Lower end fitting for an outdoor post insulator that carries a line terminal. It joins a 24 mm glass-fibre rod to a steel beam.

Heights count from the beam's top face, on the post's axis.
- The beam is 9 mm thick there, with an 11 mm hole for one M10 x 25 bolt from below. A second hole, 4.5 mm wide and 3 mm deep, lies 12 mm beside the axis.
- Silicone, 38 mm across, is moulded over rod and fitting afterwards.
- The line's pull bends the post with 110 N·m at the beam and 98 N·m at height 27. Wind on the line also tries to turn it.

It hangs outdoors from -40 to +40 °C. Please plan for 1,800 a year.

One bolt holds the post, so the fitting needs a deep thread, a firm grip on the rod and something against turning. I turn it from 32 mm mild steel, which is soft enough to crimp, and zinc-plate it. That leaves 3 mm of silicone all round.

It is 55 mm long. The upper 28 mm are bored to 24 mm for the rod, and the 4 mm wall is crimped on it. At the socket's floor, 98 N·m on a 32/24 mm tube gives 45 N/mm², a fifth of the steel's yield.

The lower 27 mm stay solid for a blind M10 thread, 19.5 mm deep; the bolt enters by 16 mm. A blind 4 mm hole, 7.5 mm deep and 12 mm off the axis, takes a spring pin that stands 2.5 mm out into the beam's small hole and stops the post from turning.

The part in CadQuery (millimetres):

```python
"""Post foot."""

import cadquery as cq


def tap_drill(d, pitch=None):
    return round(d - (pitch or COARSE[d]), 1)


ZERO = (0, 0)
COARSE = {3: 0.5, 4: 0.7, 5: 0.8, 6: 1, 8: 1.25, 10: 1.5, 12: 1.75}  # pitches
FITTING_D, FITTING_L, FITTING_SOCKET, POST_CORE_D = 32, 55, 28, 24
DOWEL = (0, 12)
DOWEL_D = 4
DOWEL_IN = 7.5


def lathe(points, place=ZERO):
    """A half section (radius, z) revolved about Z."""
    return (
        cq.Workplane("XZ", origin=(*place, 0))
        .polyline(points)
        .close()
        .revolve(360, (0, 0, 0), (0, 1, 0))
    )


def tapped(d, depth):
    """A blind thread; the tap drill goes two pitches deeper."""
    core, floor = tap_drill(d) / 2, depth + 2 * COARSE[d]
    return lathe([ZERO, (d / 2, 0), (d / 2, depth), (core, depth), (core, floor), (0, floor + 0.6 * core)])


thread = 10

fitting = (
    cq.Workplane("XY")
    .circle(FITTING_D / 2)
    .extrude(FITTING_L)
    .cut(tapped(thread, 19.5))
    .cut(lathe([ZERO, (DOWEL_D / 2, 0), (DOWEL_D / 2, DOWEL_IN), (0, DOWEL_IN + 0.3 * DOWEL_D)], DOWEL))
)
socket = (
    cq.Workplane("XY")
    .workplane(offset=FITTING_L)
    .circle(POST_CORE_D / 2)
    .extrude(-FITTING_SOCKET)
)

result = fitting.cut(socket)
```
